- Covers the ring of joint screws at the shoulder of a welding robot's upper arm, so that spatter and dust don't fill their sockets.
- Datum: centre of the shoulder joint.
- Seat: a flat machined recess, 162 mm across.
- Beneath it are twelve counterbores of 22 mm on a 116 mm circle. The screw heads end 1 mm below the seat.
- Three M4 holes, tapped 10 mm deep, lie on a 146 mm circle at 0°, 120° and 240°.
- It carries no load beyond its own weight as the arm swings.
- One per robot, 400 a year. It comes off only to check the joint screws.

The heads lie below the seat, so the cap can be a flat disc with no dish or spacer. It is laser cut from 1.52 mm DC01 sheet, tumbled, and powder coated white.

The counterbores reach out to 69 mm radius. A disc of 160 mm diameter covers them with 11 mm to spare and drops into the 162 mm recess with 1 mm of play all round, which leaves room for the coating.

Three 4.5 mm holes on the 146 mm circle take button-head M4 screws, with 4.7 mm of metal left outside each hole. Three screws are enough for a disc that only carries itself.

The model, in build123d:

```python
"""Shoulder cap."""

import math
from build123d import *

FLOOR = Location()
THIN = 1.52
CLEAR = {3: 3.4, 4: 4.5, 5: 5.5, 6: 6.6, 8: 9, 10: 11, 12: 13.5, 16: 18}


def polar(r, angle, at=(0, 0)):
    return at[0] + r * math.cos(math.radians(angle)), at[1] + r * math.sin(math.radians(angle))


def circle_of(d, count, at=(0, 0), first=None):
    """Places on a bolt circle, half a step off the axes unless first is given."""
    return [polar(d / 2, (180 / count if first is None else first) + 360 * k / count, at) for k in range(count)]


def disc(d, at=(0, 0)):
    return Face(Wire.make_circle(d / 2, Plane((*at, 0))))


ACROSS = {"X": Plane.YZ, "Y": Plane.XZ, "Z": Plane.XY}


def point(axis, level, at=(0, 0)):
    return Vector({"X": (level, *at), "Y": (at[0], level, at[1]), "Z": (*at, level)}[axis])


def prism(sketch, axis, start, end, draft=0, edge=0):
    """The sketch extruded from start to end, leaning in by draft, its far edge rounded."""
    rise = Vector(0, 0, abs(end - start))
    solid = Solid.extrude_taper(sketch, rise, draft) if draft else Solid.extrude(sketch, rise)
    if edge:
        solid = solid.fillet(edge, solid.faces().sort_by(Axis.Z)[-1].edges())
    if point(axis, end - start).dot(ACROSS[axis].z_dir) < 0:
        solid = solid.mirror(Plane.XY)
    return Pos(point(axis, start)) * ACROSS[axis].location * solid


def pad(sketch, axis, start, end, draft=0, edge=0, on=FLOOR):
    add(on * prism(sketch, axis, start, end, draft, edge))


def pierce(d, places, axis, start, end):
    add([prism(disc(d, at), axis, start, end) for at in places], mode=Mode.SUBTRACT)


SHOULDER_CAP_D = 160
d = SHOULDER_CAP_D

with BuildPart() as cap:
    pad(disc(d), "Z", 0, THIN)
    pierce(CLEAR[4], circle_of(d - 14, 3, first=0), "Z", 0, THIN)

result = cap.part
```
